A spring throws each switch of an indoor switchgear lineup, and a steel crank must then stop against a fixed post. We need the cushion round that post.

- Posts are 12 mm in diameter. Heights below are from the post's base.
- On six posts the crank is 6.35 mm thick and lies at 15 to 21.35 mm. On the seventh it is 7.94 mm thick and lies at 5.7 to 13.6 mm. That post has a 3 mm foot and ends at 22 mm.
- The crank strikes with a rounded recess of 18.05 mm radius, on the six posts from either side, on the seventh from one. On the six, the recess is the end of a slot, whose inner edge passes the cushion during the whole throw, 18.05 mm from the post's axis.
- Each stop has to absorb about 15 J, an estimate still to be tested.
- On the six posts a wheel's tip sweeps past at 7 to 13.35 mm height, 18.9 mm from the post's axis.
- The cushion must not creep along the post.
- One design for all posts, 4,200 a year.

Absorbing 15 J takes travel. Over 4 mm the mean force is 15 / 0.004 = 3.8 kN, while a bare steel post would hardly give at all. So the cushion is a thick polyurethane ring, sawn from tube.

The outside is 35.5 mm, close to the crank's recess, so the blow spreads over an arc and not along a line. The post stretches the bore to 12 mm, and the outside grows with it, to √(35.5² + 12² − 11.5²) = 35.7 mm, which leaves 0.2 mm all round. A 36 mm ring would grow to 36.16 mm. That is 0.03 mm too big in radius for the recess, and on six posts the crank would rub on it all through the throw. The wheel's tip passes the ring with about 1 mm to spare.

The bore is 11.5 mm, half a millimetre under the post, so the ring grips by itself. About 12 mm of wall is left, and 4 mm of squeeze is a third of that.

At 16 mm long, the ring covers the crank's thickness with at least 2 mm over at each side. On six posts it starts 7.5 mm above the base, on the seventh it stands on the foot. A plain ring has no right way round, so one piece suits all seven posts.

The part in build123d (millimetres):

```python
"""Stop ring, drawn from its own lower end: z = 0 lies 7.5 mm above the post's base on six posts, and 3 mm above it on the seventh."""

from build123d import *

STOP_RING = (35.5, 11.5, 16)  # the post stretches the outside to 35.7


def outline(points, r=0):
    with BuildSketch() as shape:
        area = sum(a[0] * b[1] - a[1] * b[0] for a, b in zip(points, [*points[1:], points[0]]))
        Polygon(*(points if area > 0 else points[::-1]), align=None)
        if r:
            fillet(shape.vertices(), r)
    return shape.sketch


def turned(profile, place=Location(), mode=Mode.ADD):
    """Revolves (radius, height) points about the z of place."""
    revolve(place * (Plane.XZ * outline(profile)), Axis.Z.located(place), mode=mode)


def stepped(start, *steps, bore=0):
    """Profile of a shaft: each step is a diameter and the height where it ends."""
    points, z = [(bore / 2, start)], start
    for d, end in steps:
        points += [(d / 2, z), (d / 2, end)]
        z = end
    return points + [(bore / 2, z)]


outside, bore, length = STOP_RING
with BuildPart() as ring:
    turned(stepped(0, (outside, length), bore=bore))

result = ring.part
```
